Where a plastic shin member is screwed to a robot's knee drive, the clamping force must not pass through the plastic, which would creep and let the screws loosen. The member lies flat on the drive's metal disc. It has four 4.0 mm holes on a 16 mm circle, each with a 5.2 mm recess whose floor is 3.3 mm above the disc. M2 x 6 screws with 3.8 mm heads go into the disc, which is 2.5 mm thick. The drive's stall torque of 2.5 N m puts 78 N sideways on each place, and the plastic must have no play. At 48 to a robot, 240 are needed a year.

A flanged metal sleeve stands on the disc and takes the screw's whole clamping force. It is 3.8 mm long, which leaves 2.2 mm of an M2 x 6 screw in the disc's thread, without coming through.

The 4.04 mm shank is pressed into the 4.0 mm hole, so the plastic has no play, and the sleeves stay in the member during assembly. A 0.2 mm chamfer starts the press. The flange, 4.8 mm across and 0.5 mm thick, rests on the recess floor just as the shank's end comes level with the disc. It keeps the plastic from lifting and gives the 3.8 mm head a full seat.

With a 2.1 mm bore the wall is nearly 1 mm. The sleeve is turned from 6061-T6 bar and anodised black.

CAD program (CadQuery, mm):

```python
"""Knee sleeve."""

import cadquery as cq

SLEEVE_D, SLEEVE_PRESS, SLEEVE_BORE, SLEEVE_L, SLEEVE_CHAMFER = 4, 0.04, 2.1, 3.8, 0.2
SLEEVE_FLANGE_D = 4.8
SLEEVE_FLANGE_T = 0.5

sleeve = (
    cq.Workplane("XY")
    .circle((SLEEVE_D + SLEEVE_PRESS) / 2)
    .extrude(SLEEVE_L)
    .faces("<Z")
    .edges()
    .chamfer(SLEEVE_CHAMFER)
    .faces(">Z")
    .workplane()
    .circle(SLEEVE_FLANGE_D / 2)
    .extrude(-SLEEVE_FLANGE_T)
    .faces(">Z")
    .workplane()
    .hole(SLEEVE_BORE)
)

result = sleeve
```
